The cutting jaw of a knee punch pivots on this pin at the very tip of the instrument. If it failed, the jaw could be lost in the joint.

- Lower jaw: two walls, 2.0 mm apart, in hardened steel. The outside is a 4.0 mm round whose centre lies 0.4 mm below the pin's axis. Holes are 1.3 mm and open out at 45° from 1.75 mm either side of the middle.
- Cutting jaw: 1.96 mm wide, 1.3 mm hole, swinging 52° freely between the walls.
- Load: about 1,200 N at overload, with no break. A normal bite loads it far less.
- Nothing may stand out from the round surface, and the pin may not work loose.
- Saline and steam at 134 °C.
- One per instrument, 2,000 a year.

Two needs pull against each other: the pin must be strong in shear, yet soft enough to be spread at its ends without splitting. Lightly drawn 304 rivet wire does both, if it is thick enough. At 1.28 mm, two sections of 1.287 mm² at about 520 MPa hold 1,340 N against the 1,200 N asked. That margin is thin, so samples of each lot should be sheared.

The shank leaves 0.02 mm of play in the 1.3 mm holes, so the jaw swings freely. Both ends flare at 45° into the countersinks and lock the pin endways. The flares are shallow, so light orbital riveting fills them without swelling the shank inside the jaw. Afterwards the ends are dressed to the 4.0 mm round, and nothing is left to catch tissue.

The model, in CadQuery:

```python
"""Jaw pin."""

import cadquery as cq

PLAY = 0.02  # comes off the shank's diameter
TUBE_D = 4
TIP_L = 19
JAW_PIVOT = (12.5, 0.4)
JAW_PIN_D, SINK_Z = 1.3, 1.75  # a rivet; its countersinks start here and spare the thin wall above it


def rivet(play=0):
    """The jaw's pin, or its hole: it flares at both ends and runs on past the faces."""
    end = TUBE_D / 2 + 0.1
    half = [(0, end), (JAW_PIN_D / 2 + end - SINK_Z, end), ((JAW_PIN_D - play) / 2, SINK_Z - play / 2)]
    return (
        cq.Workplane("XZ")
        .polyline([(r, -z) for r, z in half] + half[::-1])
        .close()
        .revolve(360, (0, 0, 0), (0, 1, 0))
    )


def flush():
    """The round of the tip, as it lies about the jaw's pivot."""
    x, y = JAW_PIVOT
    return cq.Workplane("YZ", origin=(-x, -y, 0)).circle(TUBE_D / 2).extrude(TIP_L)


result = rivet(PLAY).intersect(flush())
```
